- Right half of a curled toy tail that is lit from its root and doesn't move.
- Datum: X forward, Y up, Z to the right from the mid-plane.
- Rump: a round 12.4 mm hole at (-37.9, 75.5), its axis leaning 37 degrees back from upright, with about 4.5 mm of depth free inside.
- Inside the rump a 5 mm boss stands at (-36.5, 70.5) and a 2.4 mm peg at (-40.3, 63.8). Ribs there leave 1.5 mm each side of the mid-plane. From Z 1.5 outward the boss is 7.4 mm across.
- Left half: 2.4 mm pegs at (-61, 78), (-63.5, 54) and (-82, 28.5).
- Lamp: 3 mm, flange at (-44.5, 81.3), shining up and back. Its leads leave through the root.
- A switch knob ends at X -50.4, Y 46 to 53; a finger must reach it from below.
- Floor near Y 0. Children will grab the tail. 200,000 needed yearly.

Light has to come through and hands will bend it, which suits tinted translucent polypropylene. Injection moulding in two halves gives a hollow curl with 1.5 mm walls and straight-opening moulds.

The root is cut flat 4.5 mm inside the rump. A lug 1.5 mm thick runs on from it, with a 5.2 mm hole for the boss and a 2.55 mm hole for the peg. Two holes 7.7 mm apart stop the tail from turning, and the rump's ribs clamp the lug as the body closes. No screw of its own is needed.

Polypropylene shrinks a good deal and the outer pegs are 24 and 32 mm from the middle one. So only the middle socket is round. The others are slots that point at it, tight across and free along. Half of the lamp's seat is moulded in, with a groove for its flange. The curl passes 4 mm behind the knob and recedes below it, for a fingertip.

The part in CadQuery (millimetres):

```python
"""Tail right."""

import math
import cadquery as cq

WALL = 1.5  # of the shells
DRAFT, FIT_DRAFT = 0.75, 0.6  # degrees, on bosses and ribs, and on faces that fit
LEAN = math.tan(math.radians(2))  # draft of the skins
SKIRT = 1.0  # skins run on so far under the parting plane
PLAY = 0.15  # between mouldings that nest
CRUSH, CRUSH_RIB = 0.2, 0.35  # interference of pegs in their sockets, and the radius of a rib that crushes
TAIL = (
    [(-30.5, 65.5),
     (-30.3, 74.7, -39.3, 68, 5.6),
     (-33.3, 79, -42.5, 72, 5.8),
     (-38.3, 84.5, -45.3, 73.3, 7.5),
     (-46, 90.3, -48.6, 74, 9),
     (-56, 91.3, -52, 73.2, 10),
     (-67, 83.3, -55.3, 70.4, 10.5),
     (-72.7, 72.7, -55.5, 65.7, 10.2),
     (-75, 62.5, -53.6, 61, 10.5),
     (-74.6, 53, -54.5, 52, 10),
     (-78, 48, -57.4, 42.2, 10),
     (-83.3, 42.2, -67.3, 33, 8.8),
     (-86.2, 35.8, -74.7, 25, 8),
     (-88, 33.7, -85, 21.3, 6.8),
     (-91, 33.6, -94, 23.7, 5.5),
     (-94.5, 35.7, -100.7, 30.8, 4),
     (-95.2, 39, -101.5, 38.3, 3.1),
     (-98, 42)],
    (100, 31),
    (-0.7, (-42, 83, 1.8), (-53, 86, 2.6), (-64, 78, 2.8), (-65, 66, 2.8), (-54, 54, 2.6)),
    (-0.6, (-49, 79.5, 1.8), (-56, 78.5, 2.6), (-60, 72, 2.6), (-56, 65.5, 2.4)),
    (-0.8, (-70, 72, 1.8), (-69.5, 59, 2.8), (-64, 50, 2.8), (-56, 45, 2.6)),
    (-1.0, (-74.5, 53, 2.8), (-69, 45, 3), (-62, 37, 2.8)),
    (-0.8, (-79, 47, 2.6), (-75, 39, 2.8), (-69, 32, 2.8)),
    (-0.6, (-84, 40, 2.4), (-81, 32, 2.6), (-77, 24, 2.4)))
BOSS_D = 5
PEG_D, PEG_BOSS_D = 2.4, 4.6
RUMP_SCREW = (-36.5, 70.5)
TAIL_KEY = (-40.3, 63.8)
TAIL_ROOT = (-37.9, 75.5)
TAIL_WAY = 127
TAIL_SUNK = 4.5
TAIL_LUG_D, TAIL_KEY_D, TAIL_LUG_THICK = 8.6, 5.2, 1.5  # round the rump's screw boss and the peg under it
TAIL_PEGS, TAIL_LAMP = [(-61, 78), (-63.5, 54), (-82, 28.5)], ((-44.5, 81.3), 150)


def bearing(a, b):
    return math.degrees(math.atan2(b[1] - a[1], b[0] - a[0]))


def phase(way):
    return math.atan2(way.imag, way.real)


def running(steps, start=0):
    """The running totals of the steps, from start."""
    totals = [start]
    for step in steps:
        totals.append(totals[-1] + step)
    return totals


def span(knots, s):
    """The index of the gap between knots that s lies in."""
    return min(sum(knot <= s for knot in knots), len(knots) - 1) - 1


def through(knots, values):
    """A smooth curve through the values that doesn't overshoot a step."""
    gaps = [b - a for a, b in zip(knots, knots[1:])]
    rates = [(b - a) / g for a, b, g in zip(values, values[1:], gaps)]
    slopes = [(p * h + q * g) / (g + h) for p, q, g, h in zip(rates, rates[1:], gaps, gaps[1:])]
    slopes = [math.copysign(min(abs(s), 2.5 * abs(p), 2.5 * abs(q)), s) for s, p, q in zip(slopes, rates, rates[1:])]
    slopes = [2 * rates[0] - slopes[0], *slopes, 2 * rates[-1] - slopes[-1]]

    def value(s):
        k = span(knots, s)
        t, g = (s - knots[k]) / gaps[k], gaps[k]
        return (1 - t) ** 2 * ((1 + 2 * t) * values[k] + t * g * slopes[k]) + t * t * ((3 - 2 * t) * values[k + 1] + (t - 1) * g * slopes[k + 1])

    return value


def spaced(items, steps, count):
    """So many items at even distances along a chain of them."""
    run, out = running(steps), []
    for i in range(count):
        s = run[-1] * i / (count - 1)
        k = span(run, s)
        out.append(tuple(a + (b - a) * (s - run[k]) / steps[k] for a, b in zip(items[k], items[k + 1])))
    return out


def arch(x, y, turn, half, high, full_a, full_b, crown, count):
    """Points on one section, from foot a over the crown to foot b."""
    points = []
    for k in range(count):
        t = math.pi / 2 * (1 - math.cos(math.pi * k / (count - 1)))
        full, reach = (full_a, crown) if t < math.pi / 2 else (full_b, crown - 1)
        c, s = abs(math.cos(t)), abs(math.sin(t))
        r = (c**full + s**full) ** (-1 / full)
        across = half * (2 * crown - 1 - 2 * reach * r * c)
        points.append((x + across * math.cos(turn), y + across * math.sin(turn), (high + SKIRT) * r * s - SKIRT))
    return points


def arches(rows, along, across):
    """Sections at even steps from tip to tip. Widths and heights are blended as squares, which rounds the tips."""
    ways = [complex(r[2] - r[0], r[3] - r[1]) for r in rows[1:-1]]
    turns = running([phase(b / a) for a, b in zip(ways, ways[1:])], phase(ways[0]))
    table = [((r[0] + r[2]) / 2, (r[1] + r[3]) / 2, t, abs(w / 2) ** 2, (r[4] + SKIRT) ** 2, 2, 2, 0.5) for r, w, t in zip(rows[1:-1], ways, turns)]
    table = [(*rows[0], table[0][2], 0, 0, *table[0][5:]), *table, (*rows[-1], table[-1][2], 0, 0, *table[-1][5:])]
    knots = running([math.dist(a[:2], b[:2]) for a, b in zip(table, table[1:])])
    curves = [through(knots, column) for column in zip(*table)]

    def section(s, count):
        x, y, turn, half, high, *shape = (curve(s) for curve in curves)
        return arch(x, y, turn, math.sqrt(max(half, 0)), math.sqrt(max(high, 0)) - SKIRT, *shape, count)

    fine = [knots[-1] * (1 - math.cos(math.pi * k / 800)) / 2 for k in range(801)]
    fine = [(s, ends) for s in fine if (ends := section(s, 3))[1][2] > -0.4 * SKIRT]
    steps = [sum(map(math.dist, a, b)) for (_, a), (_, b) in zip(fine, fine[1:])]
    sections = [section(s, 161) for s, in spaced([(s,) for s, _ in fine], steps, along)]
    return [spaced(points, list(map(math.dist, points, points[1:])), across) for points in sections]


def relief(x, y, strokes):
    """How far ridges (+) and furrows (-) lift the skin there. A stroke is (lift, (x, y, half width), ...)."""
    total, p = 0, complex(x, y)
    for lift, *beads in strokes:
        nearest = 1
        for (ax, ay, ar), (bx, by, br) in zip(beads, beads[1:]):
            a, way = complex(ax, ay), complex(bx - ax, by - ay)
            t = min(max(((p - a) / way).real, 0), 1)
            nearest = min(nearest, abs(p - a - t * way) / (ar + (br - ar) * t))
        total += lift * (1 - nearest**2) ** 2
    return total


def flowing(stroke):
    """The stroke with its corners rounded off."""
    lift, *beads = stroke
    if len(beads) > 2:
        curves = [through(range(len(beads)), column) for column in zip(*beads)]
        beads = [tuple(curve(k / 4) for curve in curves) for k in range(4 * len(beads) - 3)]
    return lift, *beads


def net(form, grow=0.0):
    """The points of a skin, grown outward (+) or inward (-)."""
    rows, (along, across), *strokes = form
    grid, strokes = arches(rows, along, across), [flowing(s) for s in strokes]

    def normal(i, j):
        u = cq.Vector(grid[min(i + 1, along - 1)][j]) - cq.Vector(grid[max(i - 1, 0)][j])
        return u.cross(cq.Vector(grid[i][min(j + 1, across - 1)]) - cq.Vector(grid[i][max(j - 1, 0)])).normalized()

    def point(i, j):
        (x, y, z), (nx, ny, nz) = grid[i][j], (normal(i, j) * outward).toTuple()
        lift = grow + relief(x, y, strokes)
        z += lift * nz * min(1, (z + SKIRT) / (2 * SKIRT))
        return cq.Vector(x + nx * (lift - LEAN * z), y + ny * (lift - LEAN * z), z)

    outward = math.copysign(1, normal(along // 2, across // 2).z)
    return [[point(i, j) for j in range(across)] for i in range(along)]


def skin(form, grow=0.0):
    """The solid half body of a form."""
    grid = net(form, grow)
    for end in (0, -1):  # the two end sections are flat, so that they can be capped
        a, b, count = grid[end][0], grid[end][-1], len(grid[end]) - 1
        grid[end] = [a + (b - a) * ((1 - math.cos(t)) / 2) + cq.Vector(0, 0, 0.4 * SKIRT * math.sin(t)) for t in (math.pi * k / count for k in range(count + 1))]
    wires = [cq.Wire.assembleEdges([cq.Edge.makeSpline(p, parameters=list(range(len(p)))), cq.Edge.makeLine(p[-1], p[0])]) for p in grid]
    return cq.Workplane(obj=cq.Solid.makeLoft(wires))


def post(at, d, z0, z1, flare=DRAFT):
    """A round post along Z, d across at z0. It widens toward z1 by flare (degrees)."""
    foot, high = cq.Vector(*at, z0), z1 - z0
    if flare:
        return cq.Workplane(obj=cq.Solid.makeCone(d / 2, d / 2 + high * math.tan(math.radians(flare)), high, foot))
    return cq.Workplane(obj=cq.Solid.makeCylinder(d / 2, high, foot))


def block(x0, x1, y0, y1, z0, z1, flare=DRAFT):
    """A block with these sides at z0. It widens toward z1 by flare (degrees)."""
    g = (z1 - z0) * math.tan(math.radians(flare))
    return (
        cq.Workplane("XY", origin=((x0 + x1) / 2, (y0 + y1) / 2, z0))
        .rect(x1 - x0, y1 - y0)
        .workplane(offset=z1 - z0)
        .rect(x1 - x0 + 2 * g, y1 - y0 + 2 * g)
        .loft(ruled=True)
    )


def placed(body, at, way):
    """The body with its X turned along way (degrees) and its origin moved to a point of the parting plane."""
    return body.rotate((0, 0, 0), (0, 0, 1), way).translate((*at, 0))


def under():
    """All that lies under the parting plane."""
    return cq.Workplane("XY").box(260, 260, 25, centered=False).translate((-140, -80, -25))


def peg_boss(at, toward):
    """The right half's socket. A socket has three ribs that crush, or is a slot toward the peg that locates."""
    foot = cq.Workplane("XY", origin=(*at, 0))
    if toward == at:
        profile = (
            cq.Sketch()
            .circle(PEG_D / 2 + 0.1)
            .parray((PEG_D - CRUSH) / 2 + CRUSH_RIB, 0, 360, 3)
            .circle(CRUSH_RIB, mode="s")
            .reset()
        )
        socket = foot.placeSketch(profile).extrude(15, taper=FIT_DRAFT)
    else:
        socket = foot.slot2D(0.6 + PEG_D - CRUSH, PEG_D - CRUSH, bearing(at, toward)).extrude(15, taper=FIT_DRAFT)
    return post(at, PEG_BOSS_D, 0, 32).cut(socket)


def lamp_seat(at, way):
    """A rib for a 3 mm LED, and the groove for its flange with the hole for its dome and leads."""
    rib = block(-1.6, 1.6, -3.2, 3.2, 0, 16)
    hole = cq.Workplane("YZ").circle(3.2 / 2).extrude(2.6, both=True)
    groove = cq.Workplane("YZ").circle(3.95 / 2).extrude(0.56, both=True)
    return placed(rib, at, way), [placed(bore, at, way) for bore in (hole, groove)]


def tail_outside():
    middle = [(a + b) / 2 for a, b in zip(RUMP_SCREW, TAIL_KEY)]
    lug = (
        cq.Workplane("XY", origin=(*middle, -SKIRT / 4))
        .slot2D(math.dist(RUMP_SCREW, TAIL_KEY) + TAIL_KEY_D, TAIL_KEY_D, bearing(RUMP_SCREW, TAIL_KEY))
        .extrude(TAIL_LUG_THICK + SKIRT / 4)
    )
    return (
        skin(TAIL)
        .cut(placed(block(-20, -TAIL_SUNK, -10, 10, -2, 10), TAIL_ROOT, TAIL_WAY))
        .cut(block(RUMP_SCREW[0] + 4.8, 0, 60, 90, -2, 10))
        .union(post(RUMP_SCREW, TAIL_LUG_D, -SKIRT / 4, TAIL_LUG_THICK, 0))
        .union(lug)
        .cut(post(RUMP_SCREW, TAIL_LUG_D - 0.4, TAIL_LUG_THICK, 10))
        .cut(post(RUMP_SCREW, BOSS_D + 0.2, -2, 2, 0))
        .cut(post(TAIL_KEY, PEG_D + PLAY, -2, 2, 0))
    )


def tail_inside():
    rib, bores = lamp_seat(*TAIL_LAMP)
    room = (
        skin(TAIL, -WALL)
        .cut(post(RUMP_SCREW, TAIL_LUG_D - 0.7, 0, 10))
        .cut(placed(post((-1.2, 3.2), 6, 0, 10), TAIL_ROOT, TAIL_WAY))
        .cut(rib)
    )
    for bore in bores:
        room = room.union(bore)
    room = room.union(under())
    for at in TAIL_PEGS:
        room = room.cut(peg_boss(at, TAIL_PEGS[1]))
    return room


outside = tail_outside()
inside = tail_inside()

result = outside.cut(inside)
```
